12 a year. The disc that carries a rover's camera head on a ball bearing and roofs the hole in the deck.

Heights from the top face of the bearing's turning ring:
- Turning ring: 182 mm outside, 163 mm inside, six M3 threads on a 175 mm circle. The disc must centre itself in it.
- Fixed ring, inside the turning one: 162.6 mm outside, top face at -2 mm.
- Deck: 1 mm below. A fixed upstand round its hole, 184 to 186 mm diameter, rises to +2.5 mm. Nothing may rub, and rain must not run in.
- Drive gear below: pilot 35.96 mm, four M4 screws on a 56 mm circle at 0°, 90° and so on. Its mounting face is to be at -1 mm.
- Camera neck above, at +5 mm: four M4 screws on a 48 mm circle at 45°.
- Load: a 100 N sideways knock 167 mm up.

The levels ask for 6 mm between gear and neck, so I start from 6 mm 5052-H32 plate. The blank is cut round, then milled, because centring and water both need steps in the underside.

Cutting the rim back by 1 mm leaves a spigot of 162.96 mm, which centres the disc in the 163 mm ring and passes 1 mm above the fixed one. The middle is bored to 36 mm for the gear's pilot.

Water is kept out without contact. A groove from 182 to 188 mm diameter, 3.5 mm deep in the rim, fits over the upstand with 1 mm of air on each side and above. Water would have to climb 2.5 mm inside it. The disc's 192 mm diameter covers the groove, and 1.5 mm of metal is left over it.

Gear and neck screw into M4 threads through the full 6 mm. The knock's 16.7 N m goes on to the bearing through six M3 screws near the rim.

The part in CadQuery (millimetres):

```python
"""Turntable. z = 0 is the face of the spigot, on which the gear lies."""

import cadquery as cq

PLATE = 5
CLEAR = {3: 3.4, 4: 4.5, 5: 5.5, 6: 6.6}  # ISO 273 clearance holes
DISC_D = 192
DISC_SPIGOT, DISC_GROOVE, DISC_GROOVE_DEPTH = 1, (188, 182), 3.5  # the spigot centres it in the bearing; the groove roofs the deck ring
DISC_PCD, DISC_SCREWS, DISC_SCREW_ANGLE = 175, 6, 45
RING_OUTER = (182, 163)
PAN_GEAR_PCD = 56
PILOT_D = 36
PILOT_PLAY = 0.04
STACK_PCD = 48

disc = (
    cq.Workplane("XY")
    .circle(DISC_D / 2)
    .circle(PILOT_D / 2)  # bored H7 for the gear's pilot
    .polarArray(DISC_PCD / 2, DISC_SCREW_ANGLE, 360, DISC_SCREWS)
    .circle(CLEAR[3] / 2)
    .polarArray(PAN_GEAR_PCD / 2, 0, 360, 4)
    .circle(4 / 2)  # tapped M4
    .polarArray(STACK_PCD / 2, 45, 360, 4)
    .circle(4 / 2)  # tapped M4
    .extrude(DISC_SPIGOT + PLATE)
)
for outside, inside, depth in ((DISC_D, RING_OUTER[1] - PILOT_PLAY, DISC_SPIGOT), (*DISC_GROOVE, DISC_SPIGOT + DISC_GROOVE_DEPTH)):
    disc = disc.cut(cq.Workplane("XY").circle(outside / 2).circle(inside / 2).extrude(depth))

result = disc
```
